Two upright columns guide the lifting frame of a pallet truck over a 115 mm stroke; this is one of them. It joins a 12 mm lower plate, which has a 20 mm hole, to a 20 mm upper plate with a 40 mm hole, whose underside is 333 mm above the lower plate's top. It slides in two fixed bronze bushes of 40 mm bore and length. Their centres are 170 mm apart, the lower one 139 mm above the lower plate when the frame is down. They press on it with 4 kN each, in opposite directions. At the end stop, the cylinder pulls the plates apart with up to 12 kN per column. The column goes in from above, once the bushes are in place, and may stand 10 mm above the upper plate. Grease and some dust; 600 a year.

Because it is dropped in through the upper plate and both bushes, the column can be no thicker than 40 mm anywhere. I make it from C45 bright bar, turned, hard-chromed against wear by dust and ground to 39.95 mm.

The side forces bend it with about 280 N·m, which is 45 MPa in a 40 mm bar, so strength is ample; it bends by only about 0.1 mm. At the foot, a 19.98 mm spigot centres it in the lower plate. The spigot is 11.5 mm long, 0.5 mm less than the plate, so a screw and washer from below clamp the shoulder and not the spigot's end. The M10 thread is 30 mm deep; 12 kN on its 58 mm² is 207 MPa.

At the top, a groove takes a standard 40 mm circlip just above the upper plate. Screw and circlip together tie the plates against the cylinder's pull. The end stands 7 mm proud.

The part in OpenSCAD (millimetres):

```openscad
// Guide column; z = 0 is the lower plate's top. A screw from below holds its spigot in the lower plate, and a circlip its top in the upper one, so it also ties the two against the cylinder at the top of the stroke.

$fn = 96;
eps = 0.01;

PITCH = 1.5;  // M10
CIRCLIP = [37.5, 1.75];  // DIN 471: groove, thickness
PLAY = 0.05;
SNUG = 0.02;
END_PLAY = 0.5;
FLOOR_Z = 380;
FLOOR_T = 20;
FLOOR_TOP = FLOOR_Z + FLOOR_T;
GUIDE_D = 40;
GUIDE_SPIGOT = 20;
STEP_Z = 35;
STEP_T = 12;
CHAMFER = 1;

clip = FLOOR_TOP - STEP_Z - STEP_T + 0.3;
d = GUIDE_D - PLAY;
spigot = GUIDE_SPIGOT - SNUG;
end = END_PLAY - STEP_T;
top = clip + 6.7;

// A cylinder with its upper edge chamfered.
module chamfered(d, h, c = CHAMFER) {
    rotate_extrude()
        polygon([[0, 0], [d / 2, 0], [d / 2, h - c], [d / 2 - c, h], [0, h]]);
}

// The DIN 471 groove that begins at z = 0 and lies above it.
module clip_groove(d) {
    width = CIRCLIP[1] + 0.1;
    rotate_extrude()
        translate([CIRCLIP[0] / 2, 0])
            square([(d - CIRCLIP[0]) / 2 + 1, width]);
}

// Blind tapped hole down from z = 0, drilled two pitches deeper.
module tapped(m, depth) {
    core = m - PITCH;
    floor_z = depth + 2 * PITCH;
    rotate_extrude()
        polygon([
            [0, eps], [m / 2, eps], [m / 2, -depth], [core / 2, -depth],
            [core / 2, -floor_z], [0, -floor_z - 0.3 * core]
        ]);
}

difference() {
    union() {
        // spigot
        mirror([0, 0, 1])
            translate([0, 0, -CHAMFER])
                chamfered(spigot, CHAMFER - end);
        // column, chamfered at both ends
        mirror([0, 0, 1])
            translate([0, 0, -top / 2])
                chamfered(d, top / 2);
        translate([0, 0, top / 2 - 1])
            chamfered(d, top / 2 + 1);
    }
    translate([0, 0, clip])
        clip_groove(d);
    translate([0, 0, end])
        rotate([180, 0, 0])
            tapped(10, 30);
}
```
